At each side of a robot's face, a leaning bar carries one edge of the display and has to be fixed to an upright post. Both are 20 x 20 mm aluminium profile with M5 slots, and their outer faces are flush.

Take the top of the post, on its centre line, as datum. The bar's lower end, on its own centre line, is 26 mm behind and 4 mm below that point. From there the bar leans back 38 degrees from upright and is 160 mm long. The post's outer face is free for 100 mm down from its top.

Each side carries 0.65 kg, centred at most 87 mm behind the post; allow for 3 g jolts. The angle must come out right without a jig. Two a year.

Because the outer faces are flush, one flat plate can lie across both profiles. Its holes set the 38 degrees, so nobody measures an angle during assembly. Their 0.5 mm of play lets the bar lean about 1.7 degrees either way while the screws are loose, so swing it to both ends of that play and tighten it midway. It is laser cut from 3 mm 5052, which suits short M5 x 8 screws into slot nuts.

Two 5.5 mm holes sit on the post's centre line, 12 and 45 mm below its top, and two on the bar's, 17 and 52 mm from its end. Two screws in each profile stop it turning. The outline keeps at least 10 mm from the centre of every hole and runs straight across from post to bar, with 5 mm corners.

At 3 g the load is 19 N, and 19 N × 87 mm = 1.7 N m. The post's screws, 33 mm apart, share that as about 50 N each. In a 20 x 3 mm section it makes roughly 8 MPa. The plate is flat, so turned over it serves the other side.

CAD program (OpenSCAD, mm):

```openscad
// Joint plate, seen from the side: x points to the rear, y up from the floor.
//
// The top of the post, on its centre line, lies at x = 17, y = 540.

$fn = 96;

// lower corners of the face, and its lean from upright
FACE_Y = -65;
FACE_Z = 471;
FACE_TILT = 38;
STRIP_T = 15;
DISPLAY_DEEP = 20;
BAR_S = 118;
// screws of the joint plate: along the bar, and heights on the post
JOINT_BAR = [17, 52];
JOINT_POST = [495, 528];
PROFILE = 20;
PLATE_T = 3;  // suits M5 x 8 screws
FRONT_Y = 17;
CLEAR = 5.5;  // clearance holes for M5
CORNER_R = 5;
eps = 0.01;

along = [sin(FACE_TILT), cos(FACE_TILT)];  // up the face
out = [-cos(FACE_TILT), sin(FACE_TILT)];   // out of the face

// y and z of a point so far along the display's bars and so deep behind the face
function display_point(distance, deep) =
    [FACE_Y, FACE_Z] + (BAR_S + distance) * along - deep * out;

BAR_DEEP = DISPLAY_DEEP + STRIP_T + PROFILE / 2;  // middle of the bar behind the display
JOINT_HOLES = [
    for (z = JOINT_POST) [FRONT_Y, z],
    for (distance = JOINT_BAR) display_point(distance, BAR_DEEP)
];

low = JOINT_HOLES[0];
knee = JOINT_HOLES[1];
high = JOINT_HOLES[3];
half = PROFILE / 2;
corners = [
    low + [-half, -half],
    low + [half, -half],
    high + (along - out) * half,
    high + (along + out) * half,
    knee + [-half, half]
];

// A convex polygon with rounded corners.
module outline(corners, radius) {
    offset(r = radius)
        offset(delta = -radius)
            polygon(corners);
}

difference() {
    linear_extrude(PLATE_T)
        outline(corners, CORNER_R);
    for (hole = JOINT_HOLES)
        translate([hole[0], hole[1], -eps])
            cylinder(d = CLEAR, h = PLATE_T + 2 * eps);
}
```
